A lift-off cover hides a truck's hydraulic pump and control units, which need cooling air. This part closes one side of it.

From the panel's lower front corner, back and up:
- A folded top sheet runs along its edge: up the front to 482 mm, sloping to 567 mm high at 175 mm back, then level to the rear at 505 mm. Its outside bends are 3.9 mm in radius.
- The bottom edge stands on the chassis rail.
- M8 screws hold it at 489 mm back, 72 and 453 mm up.
- Ballast fills the bay behind it up to 169 mm.
- At least 75 cm² of air opening; no gap wider than 8 mm.
- It must be light enough to lift off with the cover, and look neat.
- 120 a year, left and right.

The top sheet and the rail fix the outline, so what I choose is the sheet and the openings. I laser-cut it flat from 1.9 mm DC01, which welds to the top sheet's edge and takes paint well. With no bends, one blank serves both sides.

Air can pass only above the ballast. Eight slots of 154 x 7 mm give 85 cm² and stay under the 8 mm limit. They run parallel to the sloping top edge, about 26°, and the lowest point of the lowest slot is just above the ballast's top at 169 mm. They repeat every 23.5 mm up the panel, which leaves 14 mm of metal between them.

The two screw holes are 9 mm, so the M8 screws still find their threads after the cover has been lifted off and put back.

CAD program (CadQuery, mm):

```python
"""Red side, drawn flat: x runs to the rear and y up, from the truck's origin; the panel's lower front corner is at (280, 198)."""

import math
import cadquery as cq

T2 = 1.9
CLEAR = {3: 3.4, 4: 4.5, 5: 5.5, 6: 6.6, 8: 9, 10: 11, 12: 13.5, 16: 17.5}  # ISO 273 medium
RAIL_TOP = 198
BAY_FRONT = 787
RED_FRONT, RED_REAR, RED_SHOULDER, RED_RIDGE, RED_TOP = 280, BAY_FRONT - 2, 680, 455, 765
RED_SCREWS = [(769, 270), (769, 651)]
RED_SLOPE = math.degrees(math.atan2(RED_TOP - RED_SHOULDER, RED_RIDGE - RED_FRONT))
VENTS, VENT_AT, VENT_L, VENT_W, VENT_PITCH = 8, (369, 403), 154, 7, 23.5

RED_BEND = 2 + T2


def make_red_side():
    panel = (
        cq.Workplane("XY")
        .polyline([(RED_FRONT, RAIL_TOP), (RED_REAR, RAIL_TOP), (RED_REAR, RED_TOP), (RED_RIDGE, RED_TOP), (RED_FRONT, RED_SHOULDER)])
        .close()
        .extrude(T2)
        .edges("|Z")
        .edges(cq.selectors.BoxSelector((RED_FRONT - 1, RED_SHOULDER - 1, -1), (RED_RIDGE + 1, RED_TOP + 1, T2 + 1)))
        .fillet(RED_BEND)
    )
    vents = (
        cq.Workplane("XY")
        .pushPoints([(VENT_AT[0], VENT_AT[1] + k * VENT_PITCH) for k in range(VENTS)])
        .slot2D(VENT_L, VENT_W, RED_SLOPE)
        .extrude(T2)
    )
    screws = cq.Workplane("XY").pushPoints(RED_SCREWS).circle(CLEAR[8] / 2).extrude(T2)
    return panel.cut(vents).cut(screws)


result = make_red_side()
```
